A gantry robot's runway girder is 16.5 m long and arrives in two halves, which fitters join on site over the middle column. Please design the piece that ends the upper chord of each half; two of them meet face to face.

The chord is an H section welded from flats: flanges 250 × 12, web 6 thick, 264 mm high overall. It can be cut to suit your thickness. Measure from the centre of the section.

Over the middle column the girder's weight and the travelling bridge pull the joint apart with up to 25 kN along the chord. Fitters have hand tools only, and reach the joint from both sides of the web. The hall is dusty but dry. Each robot has four of these, so we need 48 a year.

The joint must carry 25 kN of pull and go together with spanners, so it is a bolted end plate. I cut it by laser from 10 mm S235, which welds to the chord, and paint it with the girder.

Its outline is that of the chord, 250 × 264 mm, so nothing stands proud of the flanges. Four 17.5 mm holes for M16 bolts sit at ±70 mm both ways, two on each side of the web. Each bolt then carries 6.3 kN.

The holes are 50 mm from the flange's inner face. Taking that as the lever and half the plate's width, 125 mm, as the section, bending is 6,250 × 50 / (125 × 10²/6) = 150 MPa, below the 235 MPa yield. The web supports the plate too. The same 50 mm leaves room for a socket on an M16 nut.

The pattern is symmetrical, so one piece serves all four ends.

The part in CadQuery (millimetres):

```python
"""Top splice plate."""

import cadquery as cq

CLEAR = {4: 4.5, 5: 5.5, 6: 6.6, 8: 9, 10: 11, 12: 13.5, 16: 17.5, 20: 22, 24: 28}
THIN_PLATE = 10
FLANGE = (250, 12)
TOP_WEB = (6, 240)
SPLICE_BOLT_X = 70
SPLICE_BOLT_IN = 50


def splice_plate(web):
    """Closes a chord where the halves of a girder meet."""
    return (
        cq.Workplane("XY")
        .rect(FLANGE[0], web[1] + 2 * FLANGE[1])
        .extrude(THIN_PLATE)
        .edges("|Z")
        .fillet(3)
        .faces(">Z")
        .workplane(origin=(0, 0, THIN_PLATE))
        .rarray(2 * SPLICE_BOLT_X, web[1] - 2 * SPLICE_BOLT_IN, 2, 2)
        .hole(CLEAR[16])
    )


result = splice_plate(TOP_WEB)
```
